A coating machine is levelled on screw feet, four under each of its four cabinets. This part joins one foot to a corner of the cabinet's welded steel base.

- Datum: the base's outside corner in plan, and the floor.
- Two tubes, each 50 mm wide, meet at the corner. Their undersides lie 110 above the floor.
- The foot has an M16 stud, threaded from 56 to 145 above the floor. Its axis stands 65 in from both outer faces, so the stud can rise past the tubes.
- The base is levelled by turning the stud in this part.
- Load: the heaviest cabinet weighs 12 kN. On an uneven floor it may stand on two feet, which puts 6 kN on one.
- Nothing may stand out beyond the base's outer faces.
- 96 are needed a year.

The foot cannot sit under a tube, because its stud has to rise past it. The pad therefore reaches inward from the corner: it is 100 mm square, with 50 mm under each tube and the foot's thread in the free quarter. At 65 mm from the outer faces, an M16 stud clears the tubes by 7 mm.

The load acts 15 mm from the tubes' inner faces. If only one tube held the pad, the moment would be 6000 N x 15 = 90 N m. Across 100 x 15 mm that is 90,000 / 3750 = 24 N/mm², low for S235.

The thread sets the thickness more than bending does: 15 mm gives seven full turns of M16. It is tapped after the pad is welded on, so heat cannot distort it.

The blank is plasma-cut from plate, with its corners rounded to 2 mm.

CAD program (build123d, mm):

```python
"""Foot pad.

The origin is the base's outside corner in plan, at the pad's top face, which lies against the tubes 110 above the floor.
"""

from build123d import *

PAD, PAD_T, FOOT_IN = 100, 15, 65
X, Y, Z = Vector(1, 0, 0), Vector(0, 1, 0), Vector(0, 0, 1)
CUT = Mode.SUBTRACT


def rect(u0, u1, v0, v1, radius=0):
    with BuildSketch(mode=Mode.PRIVATE) as sketch:
        with Locations(((u0 + u1) / 2, (v0 + v1) / 2)):
            if radius:
                RectangleRounded(abs(u1 - u0), abs(v1 - v0), radius)
            else:
                Rectangle(abs(u1 - u0), abs(v1 - v0))
    return sketch.sketch


def discs(spots, d):
    with BuildSketch(mode=Mode.PRIVATE) as sketch:
        with Locations(*spots):
            Circle(d / 2)
    return sketch.sketch


def across(axis):
    return Plane.YZ if axis == X else Plane.XZ if axis == Y else Plane.XY


def prism(axis, sketch, start, end, mode=Mode.ADD):
    """Extrudes a sketch along an axis."""
    extrude(sketch.moved(Pos(axis * min(start, end)) * across(axis).location), abs(end - start), dir=axis, mode=mode)


def holes(axis, spots, d, start, end):
    prism(axis, discs(spots, d), start, end, CUT)


with BuildPart() as pad:
    prism(Z, rect(0, PAD, 0, PAD, 2), -PAD_T, 0)
    holes(Z, [(FOOT_IN, FOOT_IN)], 16, -PAD_T, 0)

result = pad.part
```
